We need the upper front wall of a guided vehicle's body. Heights are from the floor, y from the centreline.

The front is bowed to a 700 mm outside radius, as is the wall below the sensor recess. The wall meets 2 mm steel neighbours: rounded side walls at y ±273.6, the deck's underside at 346 mm, and a sensor recess whose roof is at 140 mm. Outside, the joints must not show.

It carries:
- a battery gauge on the centreline at 310 mm: 56.6 × 28.6 mm body, 62 × 34 mm rim
- a loudspeaker grille on the centreline at 237 mm, in an opening of 74 × 84 mm, screwed to a steel tray that is welded behind the wall
- a stop button and a start button at y ±240, height 295 mm, each on a 22.3 mm hole; the stop button has a 60 mm legend ring

People hit the stop button hard. Indoor use, 200 a year.

A single curve needs no press tool. The panel is cut flat by laser and rolled to the 700 mm radius, which suits 200 a year. DC01 at 2 mm matches its neighbours, rolls evenly and welds to them edge to edge. The seams are then ground flush and vanish under the powder coat.

The wall stands from 140 to 346 mm and is about 562 mm long round the bow.

All openings are cut in the flat blank. Gauge and grille share the centreline, with 16.5 mm of metal between their openings. The button holes lie 36 mm from the side seams, measured round the bow, so the 30 mm radius of the legend ring stays 6 mm clear of the ground weld.

Flat fittings sit well enough on this gentle bow. Across the 60 mm ring it falls away by 30²/1,400 = 0.6 mm. The deck and the recess's roof stiffen the long edges against blows on the button.

The part in CadQuery (millimetres):

```python
"""Front panel."""

import math
import cadquery as cq

SKIN = 2  # sheet of the shell
HALF_WIDTH = 298
NOSE_X = 454  # crown of the bowed end
NOSE_R = 700
CORNER_R = 40
DECK_Z = 348
WALL_TOP = DECK_Z - SKIN
NOSE_CX = NOSE_R - NOSE_X
NOSE_ANGLE = math.degrees(math.asin((HALF_WIDTH - CORNER_R) / (NOSE_R - CORNER_R)))  # here nose and corner are butt welded and ground flush
SLOT_Z = (62, 140)  # floor and roof of the sensor slot
BUTTON_Y, BUTTON_Z, BUTTON_HOLE = 240, 295, 22.3
GAUGE_Z = 310
GAUGE_CUT = (57, 29)
GRILLE_Z = 237
GRILLE_OPENING = (74, 84)


def polar(r, angle, centre=(0, 0)):
    return centre[0] + r * math.cos(math.radians(angle)), centre[1] + r * math.sin(math.radians(angle))


def on_nose(y, z):
    """A plane on the bowed wall, z outward and y up."""
    angle = math.degrees(math.asin(y / NOSE_R))
    return cq.Plane(
        origin=(*polar(NOSE_R, 180 - angle, (NOSE_CX, 0)), z),
        xDir=(*polar(1, 270 - angle), 0),
        normal=(*polar(1, 180 - angle), 0),
    )


FRONT_HOLES = [(y, BUTTON_Z) for y in (-BUTTON_Y, BUTTON_Y)]


def bowed_wall(bottom, top):
    centre = (NOSE_CX, 0)
    inner = NOSE_R - SKIN
    return (
        cq.Workplane("XY", origin=(0, 0, bottom))
        .moveTo(*polar(NOSE_R, 180 - NOSE_ANGLE, centre))
        .threePointArc((-NOSE_X, 0), polar(NOSE_R, 180 + NOSE_ANGLE, centre))
        .lineTo(*polar(inner, 180 + NOSE_ANGLE, centre))
        .threePointArc((SKIN - NOSE_X, 0), polar(inner, 180 - NOSE_ANGLE, centre))
        .close()
        .extrude(top - bottom)
    )


FRONT_WINDOWS = [(GAUGE_Z, *GAUGE_CUT), (GRILLE_Z, *GRILLE_OPENING)]

panel = bowed_wall(SLOT_Z[1], WALL_TOP)
for z, width, height in FRONT_WINDOWS:
    panel = panel.cut(cq.Workplane(on_nose(0, z)).box(width, height, 8 * SKIN))
for y, z in FRONT_HOLES:
    panel = panel.cut(cq.Workplane(on_nose(y, z)).circle(BUTTON_HOLE / 2).extrude(-2 * SKIN))

result = panel
```
